This is the side panel of a laboratory instrument's lift-off cover. Heights count from the underside of the base pan, lengths from the front edge of the cover's deck. The deck, 1.5 mm thick with its top at height 113, butts against the panel's inner face. Behind length 371 the side wall of a tower, also 1.5 mm, stands on the panel's upper edge, and both end at 487. Below, the panel overlaps the pan's side, which is 45 mm high and 0.8 mm inside it; M4 threads there lie at height 35, lengths 16 and 396. A rest bar at height 45 to 53 is welded inside and carries half of the cover's 12 kg. Seams must vanish under paint, and the outside is wiped daily. 400 are needed a year, two per machine.

The deck and the tower wall are 1.5 mm steel, so I use 1.5 mm DC01: equal thickness welds without burning through and grinds flush. Half the cover is only 59 N, passed in along a bar, and does not set the thickness.

The panel is a flat laser-cut rectangle, 487 mm long and 88 mm high, from height 25 to 113. Its upper edge is level with the deck's top, so deck, panel and tower meet in one line that can be ground. The lower edge hangs 20 mm below the top of the pan's side, so liquid wiped down the outside does not run in.

Two 4.5 mm holes take the M4 screws, 10 mm above that edge. The lower corners are rounded to 1 mm for hands. With no bends and no handed features, the same part serves left and right. It is powder coated with the welded cover.

CAD program (CadQuery, mm):

```python
"""Cheek. y = 0 lies 166 behind the front edge of the deck, so length is y + 166; z is the height above the pan's underside."""

import cadquery as cq

SHEET = 1.5
CLEAR = {3: 3.4, 4: 4.5, 5: 5.5, 6: 6.6, 10: 11.0}  # clearance holes, ISO 273
REAR = 321
SKIRT_Z = 25
DECK_Z = 113
HATCH_Y = (-166, -80)
COVER_SCREWS = [(-150, 35), (230, 35)]

cheek = (
    cq.Workplane("YZ", origin=(0, HATCH_Y[0], SKIRT_Z))
    .rect(REAR - HATCH_Y[0], DECK_Z - SKIRT_Z, centered=False)
    .extrude(SHEET)
    .edges("|X and <Z")
    .fillet(1)
)
screw_holes = cq.Workplane("YZ").pushPoints(COVER_SCREWS).circle(CLEAR[4] / 2).extrude(SHEET)
cheek = cheek.cut(screw_holes)

result = cheek
```
